Each hand drive on our switchgear has a lever on a cross pin, carried by a bracket on either side. This is the right-hand bracket. A substation takes 11, so 440 a year.

Datum: the lever's middle plane, at the pin's height, on the face of the cubicle's front sheet.

- The pin is 12 mm thick and lies 50 mm in front of the sheet. Its collar ends 23.5 mm to the right, and there the bracket must stop it. The pin's end is welded to the bracket.
- The push rod's screw head turns with the lever and reaches 22.5 mm to the right. The lever can slide 0.5 mm to either side on its pin.
- Behind the sheet is an 8 mm plate with M8 threads 38 mm to the right, one 38 mm above the pin and one 88 mm below.
- The sheet is flat up to 51 mm to the right.

With 250 N on the knob the rod carries 1.7 kN at mid-stroke, and about 1.0 kN of that reaches this bracket. A jam near the end of the swing could treble it. The drives stand behind gates, in unheated air.

The bracket has to hold one end of a pin 50 mm off a sheet, beside a moving screw head. An angle does that with one bend. I laser-cut it from 3 mm S235 with its holes and fold it once, to an inside radius of 3 mm. Once the pin is welded in, both are zinc-plated against rust.

The upright web has its inner face 23.5 mm from the lever's plane. It stops the pin's collar there and clears the screw head by 1 mm, or by 0.5 mm when the lever has slid to the right. The foot turns outward, away from lever and rod, and ends at 50 mm, still on flat sheet. Its two 9 mm holes take the M8 bolts.

The web reaches 72 mm forward at the pin, which leaves 16 mm of steel in front of the 12 mm hole. From there it slopes back to 40 mm at the top and 25 mm at the bottom. The foot is 156 mm long, so that it covers both bolts.

In the hole 1.0 kN presses with 1000 / (12 x 3) = 28 MPa, and a jam with about 85 MPa. The fold at the foot would bend first, so the jam case is to be tested.

The part in build123d (millimetres):

```python
"""Drive cheek."""

import math
from build123d import *

PIVOT_Y = -50
CHEEK_X = (-5.5, 23.5)
CHEEK_T = (4, 3)
PIVOT_D = 12
DRIVE_BOLTS = [(x, z) for x in (-38, 38) for z in (-88, 38)]
DRIVE_W = 100
DRIVE_ZS = (-103, 53)
DRIVE_HEEL = 25
DRIVE_HOLE = 9
CHEEK_NOSE = [(-72, -20), (-72, 20), (-40, DRIVE_ZS[1])]
CUT = Mode.SUBTRACT
AXES = {"x": (Plane.YZ, Vector(1, 0, 0)), "y": (Plane.XZ, Vector(0, 1, 0)), "z": (Plane.XY, Vector(0, 0, 1))}


def about(size, middle=0):
    return middle - size / 2, middle + size / 2


def slab(sketch, axis, span, mode=Mode.ADD):
    """Extrudes a sketch, drawn on the other two axes, over a span of this one."""
    plane, way = AXES[axis]
    extrude(Pos(way * min(span)) * plane.location * sketch, abs(span[1] - span[0]), dir=way, mode=mode)


def boss(d, axis, span, spots=((0, 0),), mode=Mode.ADD):
    with BuildSketch() as discs:
        with Locations(*spots):
            Circle(d / 2)
    slab(discs.sketch, axis, span, mode)


def drill(d, axis, span, spots=((0, 0),)):
    boss(d, axis, span, spots, CUT)


def outline(points, r=0):
    with BuildSketch() as shape:
        Polygon(*points, align=None)
        if r:
            fillet(shape.vertices(), r)
    return shape.sketch


def folded(points, t, r=None):
    """The section of a strip of thickness t whose middle runs through points, bent to an inside radius r."""
    path, middle = [Vector(*p) for p in points], (r or t) + t / 2
    ways = [(b - a).normalized() for a, b in zip(path, path[1:])]
    lefts = [Vector(-w.Y, w.X) for w in ways]
    with BuildSketch() as section:
        with BuildLine():
            for off in about(t):
                last = path[0] + lefts[0] * off
                for k, corner in enumerate(path[1:-1]):
                    turn = math.atan2(ways[k].cross(ways[k + 1]).Z, ways[k].dot(ways[k + 1]))
                    radius = math.copysign(middle, turn)
                    centre = corner - ways[k] * radius * math.tan(turn / 2) + lefts[k] * radius
                    arc = [centre + n * (off - radius) for n in (lefts[k], (lefts[k] + lefts[k + 1]).normalized(), lefts[k + 1])]
                    Line(last, arc[0])
                    ThreePointArc(*arc)
                    last = arc[2]
                Line(last, path[-1] + lefts[-1] * off)
            for k in (0, -1):
                Line(path[k] - lefts[k] * t / 2, path[k] + lefts[k] * t / 2)
        make_face()
    return section.sketch


s = 1
shape = CHEEK_NOSE

t = CHEEK_T[s > 0]
x = CHEEK_X[s > 0] + s * t / 2
with BuildPart() as cheek:
    slab(folded([(s * DRIVE_W / 2, -t / 2), (x, -t / 2), (x, 2 * PIVOT_Y)], t), "z", DRIVE_ZS)
    slab(outline([(0, DRIVE_ZS[0]), (-DRIVE_HEEL, DRIVE_ZS[0]), *shape, (0, DRIVE_ZS[1])]), "x", about(DRIVE_W), Mode.INTERSECT)
    drill(DRIVE_HOLE, "y", (-t, 0), DRIVE_BOLTS)
    drill(PIVOT_D, "x", about(DRIVE_W), [(PIVOT_Y, 0)])

result = cheek.part
```
